This part joins three earth wires to each other and to a rail foot, inside a terminal block 6 mm wide. Measure x from the block's middle, y from its front, z from the shoulders of the foot's prongs, on which the part rests.

- Current: 480 A for 1 s from any wire to the foot.
- Foot: two riveted tenons, 1.45 x 1.8 mm, at x -14.05 and -9.75, y 2.6.
- Wires come down at x = 28.4, 13.6 and -28.4; each opening must pass 3.6 x 3.1 mm.
- One hairpin spring per wire, slid in from the back. Its long leg presses outward at x = 30.1, 15.3 and -30.1, at z -1.6 when shut and -4.3 behind the thickest wire. Its short leg presses inward 8.2 mm further in, at z -2, and has a notch in its front edge to hold it when a wire is pulled up.
- Room: x ±31.3 (±31.2 at the back), y 0 to 5.35.
- Yearly need: 500,000.

Copper carries the current, and tin keeps the contacts sound. I use 0.9 mm half-hard strip from a progressive die.

The openings are windows 3.7 mm wide, open at the back so that the springs slide in. Beside them only 1.65 mm of the 5.35 mm width is left, or 1.5 mm² if flat. Folding the front edge down into a skirt doubles that to 3.0 mm², and 480 A for 1 s then heats it by about 165 K from 20 °C, if no heat leaves it and the copper's rising resistance is counted. Shorter necks remain: 2.7 mm² at the tenon holes, about 2.4 mm² where each skirt joins the top and 1.9 mm² where the outer lips fold back from the skirts.

Each window has a contact lip at its outer end, reaching to z -4.5 to back the thickest wire. At the inner end a bent tab takes the short leg, and a key of flat strip stands in the leg's notch. The spring's force thus closes within this one part.

The tenon holes are 1.5 x 1.85 mm, a close fit that riveting fills. Inside bends are 0.75 mm.

CAD program (FreeCAD, mm):

```python
"""Busbar. Here z is 25.7 more than in the brief: the shoulders of the foot's prongs lie at BAR_UNDER."""

import math

import FreeCAD as App
import Part
from FreeCAD import Vector

PITCH = 14.8
BAR_T, BAR_R, BAR_TOP, BAR_FRONT, BAR_END, WINDOW_W = 0.9, 0.75, 26.6, 0.5, 31, 3.7
BAR_UNDER, BAR_FOLD = BAR_TOP - BAR_T, BAR_R + BAR_T
BAR_BACK, FOLD_Z, FOLD_END, LIP_X = BAR_FOLD + WINDOW_W, BAR_TOP - BAR_FOLD, BAR_END - BAR_FOLD, BAR_END - BAR_T
SKIRT_L, SKIRT_R, SKIRT_Z, LOBE_X, LOBE_Z = -17.8, 3, 23.5, 26.8, 22.8
SKIRT_ROUND = 0.4
BAR_MIDDLE = [(SKIRT_L, BAR_FOLD), (SKIRT_L + BAR_T, BAR_FOLD), (SKIRT_L + BAR_T, BAR_FRONT),
              (SKIRT_R - BAR_T, BAR_FRONT), (SKIRT_R - BAR_T, BAR_FOLD), (SKIRT_R, BAR_FOLD)]  # (x, y) of the edge between the skirts
LIP_TOP, LIP_Z = 25.6, 21.2
LIP_EDGE = [(BAR_FOLD, LOBE_Z), (BAR_FOLD + 1, LIP_Z), (BAR_BACK, LIP_Z)]  # (y, z)
REST_X, REST_Y, REST_Z, KEY_X, KEY_Y = 21.9, 3.35, 23.5, 23.2, 2.6  # the tab for the spring's short leg, and the key in the leg's notch
LIP_ROOT, REST_ROOT = LIP_X + BAR_FOLD, REST_X - BAR_FOLD
FOOT_T = 0.9
FOOT_Y = 1.7
PRONG_X = -11.9
PRONG_GAP = 2.5
PRONG_W = 1.8
NECK_W = 1.5
NECKS = [PRONG_X + side * (PRONG_GAP + PRONG_W) / 2 for side in (-1, 1)]
PRONG_HOLE = (NECK_W, 2 * FOOT_T + 0.05)  # in the busbar


def at_clamps(rows):
    """The rows as they stand at the right, middle and left clamp."""
    return [rows, [(x - PITCH, y) for x, y in rows], [(-x, y) for x, y in rows]]


def prism(points, sweep):
    """Polygon through the points, extruded along the sweep."""
    return Part.Face(Part.makePolygon(points + points[:1])).extrude(sweep)


def sheet(rows):
    """Piece of the flat busbar with the (x, y) corners."""
    return prism([Vector(x, y, BAR_UNDER) for x, y in rows], Vector(0, 0, BAR_T))


def fold(origin, u, v, sweep):
    """Quarter-round bend about the origin, on the u and v side of it."""
    middle = (u + v) * math.sqrt(0.5)
    outside = Part.Arc(origin + u * BAR_FOLD, origin + middle * BAR_FOLD, origin + v * BAR_FOLD)
    inside = Part.Arc(origin + v * BAR_R, origin + middle * BAR_R, origin + u * BAR_R)
    wire = Part.Wire([
        outside.toShape(),
        Part.makeLine(origin + v * BAR_FOLD, origin + v * BAR_R),
        inside.toShape(),
        Part.makeLine(origin + u * BAR_R, origin + u * BAR_FOLD),
    ])
    return Part.Face(wire).extrude(sweep)


def hanging(face, z, way, y):
    """Tab that is bent down from the busbar to z, from y to the back; its root lies the given way from its face."""
    back, bend = face + way * BAR_T, face + way * BAR_FOLD
    leg = Part.makeBox(BAR_T, BAR_BACK - y, FOLD_Z - z, Vector(min(face, back), y, z))
    return leg.fuse(fold(Vector(bend, y, FOLD_Z), Vector(-way, 0, 0), Vector(0, 0, 1), Vector(0, BAR_BACK - y, 0)))


bar = sheet([(-FOLD_END, BAR_BACK), (-FOLD_END, BAR_FOLD), *BAR_MIDDLE, (FOLD_END, BAR_FOLD), (FOLD_END, BAR_BACK)])
window = [(KEY_X, BAR_FOLD), (LIP_ROOT, BAR_FOLD), (LIP_ROOT, BAR_BACK), (REST_ROOT, BAR_BACK), (REST_ROOT, KEY_Y), (KEY_X, KEY_Y)]
for rows in at_clamps(window):
    bar = bar.cut(sheet(rows))
hole_w, hole_d = PRONG_HOLE
for x in NECKS:
    bar = bar.cut(Part.makeBox(hole_w, hole_d, BAR_T, Vector(x - hole_w / 2, FOOT_Y + FOOT_T - hole_d / 2, BAR_UNDER)))

# Skirts, whose ends fold back as the outer contact lips
parts = []
for side, inner in ((-1, SKIRT_L), (1, SKIRT_R)):
    outer = side * FOLD_END
    round_x, round_z = inner + side * SKIRT_ROUND, SKIRT_Z + SKIRT_ROUND
    s = SKIRT_ROUND * math.sqrt(0.5)
    corner = Part.Arc(
        Vector(inner, 0, round_z),
        Vector(round_x - side * s, 0, round_z - s),
        Vector(round_x, 0, SKIRT_Z),
    )
    edge = Part.makePolygon([
        Vector(round_x, 0, SKIRT_Z),
        Vector(side * LOBE_X, 0, SKIRT_Z),
        Vector(outer, 0, LOBE_Z),
        Vector(outer, 0, FOLD_Z),
        Vector(inner, 0, FOLD_Z),
        Vector(inner, 0, round_z),
    ])
    skirt = Part.Face(Part.Wire([corner.toShape(), *edge.Edges])).extrude(Vector(0, BAR_T, 0))
    lip = prism(
        [Vector(side * LIP_X, y, z) for y, z in [*LIP_EDGE, (BAR_BACK, LIP_TOP), (BAR_FOLD, LIP_TOP)]],
        Vector(side * BAR_T, 0, 0),
    )
    parts += [
        fold(Vector(inner, BAR_FOLD, FOLD_Z), Vector(0, -1, 0), Vector(0, 0, 1), Vector(outer - inner, 0, 0)),
        skirt,
        fold(Vector(outer, BAR_FOLD, LOBE_Z), Vector(side, 0, 0), Vector(0, -1, 0), Vector(0, 0, FOLD_Z - LOBE_Z)),
        lip,
    ]

# The middle contact lip, and the tabs for the springs
parts.append(hanging(LIP_X - PITCH, LOBE_Z, 1, BAR_FOLD))
parts.append(prism([Vector(LIP_X - PITCH, y, z) for y, z in [*LIP_EDGE, (BAR_BACK, LOBE_Z)]], Vector(BAR_T, 0, 0)))
for face, way in ((REST_X, -1), (REST_X - PITCH, -1), (-REST_X, 1)):
    parts.append(hanging(face, REST_Z, way, REST_Y))

result = bar.multiFuse(parts).removeSplitter()
Part.show(result)
```
